In a serving robot a level shoulder bar carries both arms and the tray. It rests across the top of an upright mast, and this part holds it there.

Mast and bar are 40 mm square steel tubes with their rear faces flush. The mast's wall is 2 mm, the bar's is 3 mm with 6 mm outer corners. From the mast's top as datum, the bar reaches from 0 to 40 mm up. The mast has two holes for M8 bolts in its rear face, 15 and 45 mm down on its centreline. The part stays with the bar when the shoulders are taken off, and behind the mast there is plenty of room.

The loaded tray with a hand on its edge tips the bar forward with 110 N m. A hand that lifts the empty tray's edge tips it backward with 62 N m. Indoors, 120 a year.

A flat plate across both rear faces does the job, laser-cut from S235 and welded to the bar. Both tubes are steel, and the two bolts let the shoulders come off.

Forward tipping is mild. The bar's corner keeps it off the mast's front edge, so it presses on the mast 6 mm further back and pulls the plate 38 mm behind that: 110 / 0.038 = 2.9 kN, or 7 MPa beside a hole.

Backward tipping sets the thickness, because the bar then lifts off the mast and only the plate holds it. At the upper hole 51 mm of width is left. With 8 mm thickness that gives 544 mm³ and 62 / 544 mm³ = 114 MPa, half of the yield stress. With 6 mm it would be 203 MPa, too near 235.

The plate is 60 mm wide and 95 mm long. It reaches 60 mm down the mast, past the lower bolt. Its top stops 5 mm below the bar's, which leaves room for a weld: the bar's 6 mm corner has only just begun there, and falls away from the plate by less than 0.1 mm. Alone, that weld would let the bar's lower edge peel off in backward tipping, so the plate must be welded down both sides as well. Each side has 24 mm of straight edge on the bar's flat face. Even without the top weld, two 3 mm fillets, 2.1 mm thick at the throat, give 2 × 2.1 × 24² / 6 = 403 mm³ and 62 / 403 mm³ = 154 MPa, two thirds of the yield stress. The holes are 9 mm, so the bar can be lined up before tightening.

CAD program (OpenSCAD, mm):

```openscad
// Yoke plate. y is the height above the floor; the mast's top, the brief's datum, lies at y = 895.

$fn = 96;

eps = 0.01;

clearance_8 = 9;
mast_w = 40;
mast_top = 895;
bar_top = mast_top + mast_w;
yoke_t = 8;
yoke_w = 60;
yoke_l = 100;
yoke_bolts_z = [850, 880];
corner_r = 5;

module rounded_rectangle(w, l, r) {
    offset(r = r)
        translate([r, r])
            square([w - 2 * r, l - 2 * r]);
}

module plate() {
    difference() {
        translate([-yoke_w / 2, bar_top - yoke_l, 0])
            linear_extrude(height = yoke_t)
                rounded_rectangle(yoke_w, yoke_l - 5, corner_r);
        for (z = yoke_bolts_z)
            translate([0, z, -eps])
                cylinder(h = yoke_t + 2 * eps, d = clearance_8);
    }
}

plate();
```
